- This part joins an artificial muscle to a guide carriage, takes the load cord, and limits the travel.
- Datum: x = 0 is the face where the muscle's end plug bears, with the muscle on the +x side; z = 0 is the carriage's top; y = 0 is the centre line.
- Carriage: 44 mm wide and 30 mm high above its base plate, M5 threads at x = −12, y = ±16.
- Plug: axis at z = 30.2; needs a 22 mm pilot hole and M3 screws at y = ±17, 1.5 mm below the axis. A fitting with a 17 mm hexagon enters from behind. Sleeve and ties reach 24 mm from the axis, in front; the ties' heads reach 28 mm but can be turned clear.
- Cord: pulls toward −x at z = 10.5, y = 0.
- Stops: 11 mm bushes, 7.5 mm high on the base plate, at y = 28.5 and x = −30.5 and 72.5. Contact after 2 mm backward and 80 mm forward.
- Load: 100 N from muscle, cord or stop. The plug carries water at 90 °C. One needed.

Four jobs meet here: plug face, carriage foot, cord eye and travel stop. Printed in PA12 powder they become one piece, with no joint between the plug's face and the stop dog, and no tooling for a single part.

The wall is 5 mm thick. A rib 8 mm wide stiffens it from behind and ends at 17 mm, just below the fitting's hexagon. Above the rib, 100 N × 13.2 mm on a 44 x 5 section gives about 7 MPa. The rib also holds the cord's 4.5 mm eye, countersunk from both sides.

The foot is 7 mm thick, with 5 mm left under the M5 heads. Its front edge is hollowed in the middle to clear the sleeve's ties.

The stop dog reaches down beside the carriage with 1 mm of clearance to its side and to the base plate. It is 10 mm long at the bushes, from x = −23 to −13, which gives the 2 and 80 mm. Toward its root it widens to 23 mm, where the stop force twists it most.

CAD program (CadQuery, mm):

```python
"""Moving bracket."""

import cadquery as cq

CLEARANCE = {3: 3.4, 4: 4.5, 5: 5.5}
PROFILE = 20
PLATE_T = 4.76
RAIL_Z = PROFILE + PLATE_T
BLOCK_X = -293
BLOCK_W = 44
BLOCK_H = 30
BLOCK_HOLES = (36, 32)
BLOCK_TOP = RAIL_Z + BLOCK_H
AXIS_Z, SPAN = 85, 263
PILOT_D = 22
PLUG_SCREWS = [(-17, -1.5), (17, -1.5)]  # below the axis, so that a plug fits only with its vent upward
MOVING_T, MOVING_W, MOVING_H, MOVING_R = 5, 52, 60, 14
MOVING_HEEL, MOVING_TOE, MOVING_FOOT_T, MOVING_SINK = 23, 6, 7, 2
RIB_W, RIB_LEN, RIB_H, LOAD_EYE = 8, 19, 17, (-12, 10.5)  # rib with the eye for the load cord
LOAD_EYE_D, LOAD_EYE_LAND = 4.5, 3  # countersunk from both sides, so that a gauge's hook turns in it
MOVING_HOLES = [(BLOCK_X + BLOCK_HOLES[0] / 2 + SPAN, s * BLOCK_HOLES[1] / 2) for s in (-1, 1)]
STOP_D = 11
DOG_LEN, DOG_FACE_H, DOG_GAP, DOG_R, DOG_ROOT_R = 10, 10, 1, 6, 0.8
STOP_Y = BLOCK_W / 2 + DOG_GAP + STOP_D / 2
SLEEVE_D = 46
TIE_T = 1.2


def both_sides(half):
    return [*half, *((-u, v) for u, v in reversed(half))]


def section(points, plane="XZ"):
    """A closed outline on a plane; on XZ its points are (x, z)."""
    return cq.Workplane(plane).polyline(points).close()


def plug_holes(height):
    """The pilot and the two screw holes by which a bracket takes an end plug."""
    return (
        cq.Workplane("YZ", origin=(0, 0, height))
        .circle(PILOT_D / 2)
        .pushPoints(PLUG_SCREWS)
        .circle(CLEARANCE[3] / 2)
    )


axis = AXIS_Z - BLOCK_TOP
inner, outer, face, tip = STOP_Y - STOP_D / 2, STOP_Y + STOP_D / 2, DOG_LEN - MOVING_HEEL, DOG_GAP - BLOCK_H

rib = (
    cq.Workplane("XY")
    .box(RIB_LEN, RIB_W, RIB_H, centered=(False, True, False))
    .translate((-RIB_LEN, 0, 0))
    .edges("<X and >Z")
    .fillet(6)
)
for plane, y in (("XZ", -RIB_W / 2), ("ZX", RIB_W / 2)):
    rib = rib.copyWorkplane(cq.Workplane(plane, origin=(LOAD_EYE[0], y, LOAD_EYE[1]))).cskHole(
        LOAD_EYE_D, LOAD_EYE_D + RIB_W - LOAD_EYE_LAND, 90, RIB_W
    )

wall = (
    section(
        both_sides([(BLOCK_W / 2, 0), (BLOCK_W / 2, 16), (MOVING_W / 2, axis + 6), (MOVING_W / 2, MOVING_H)]),
        "YZ",
    )
    .extrude(-MOVING_T)
    .edges("|X")
    .filter(lambda e: axis < e.Center().z < MOVING_H - MOVING_R)
    .fillet(30)
    .edges("|X and >Z")
    .fillet(MOVING_R)
)

foot = (
    cq.Workplane("XY")
    .box(MOVING_HEEL + MOVING_TOE, BLOCK_W, MOVING_FOOT_T, centered=(False, True, False))
    .translate((-MOVING_HEEL, 0, 0))
    .edges("<X and <Y")
    .fillet(7)
)

# stop dog, which reaches down beside the block
dog = (
    section(
        [
            (BLOCK_W / 2, 0),
            (inner, 0),
            (inner, tip),
            (outer, tip),
            (outer, MOVING_FOOT_T),
            (BLOCK_W / 2, MOVING_FOOT_T),
        ],
        "YZ",
    )
    .extrude(-MOVING_HEEL)
    .edges(cq.selectors.NearestToPointSelector((-MOVING_HEEL / 2, inner, 0)))
    .fillet(DOG_ROOT_R)
    .edges("|X and >Y and >Z")
    .fillet(DOG_R)
)
taper = (
    section([(face, tip), (0, tip), (0, -DOG_ROOT_R), (face, tip + DOG_FACE_H)])
    .extrude(-outer)
    .edges(cq.selectors.NearestToPointSelector((face, outer / 2, tip + DOG_FACE_H)))
    .fillet(DOG_R)
)

# gussets beside the sleeve
gusset = (
    section([(0, MOVING_FOOT_T), (MOVING_TOE, MOVING_FOOT_T), (0, 19)])
    .extrude(3)
    .translate((0, BLOCK_W / 2, 0))
)

# room for the sleeve's ties
room = cq.Workplane("YZ", origin=(0, 0, axis)).circle(SLEEVE_D / 2 + TIE_T + 1).extrude(MOVING_TOE)

result = (
    rib.union(wall)
    .union(foot)
    .union(dog.cut(taper))
    .union(gusset)
    .union(gusset.mirror("XZ"))
    .cut(room)
    .copyWorkplane(cq.Workplane("XY", origin=(0, 0, MOVING_FOOT_T)))
    .pushPoints(MOVING_HOLES)
    .cboreHole(CLEARANCE[5], 9, MOVING_SINK)
    .cut(plug_holes(axis).extrude(-MOVING_T))
)
```
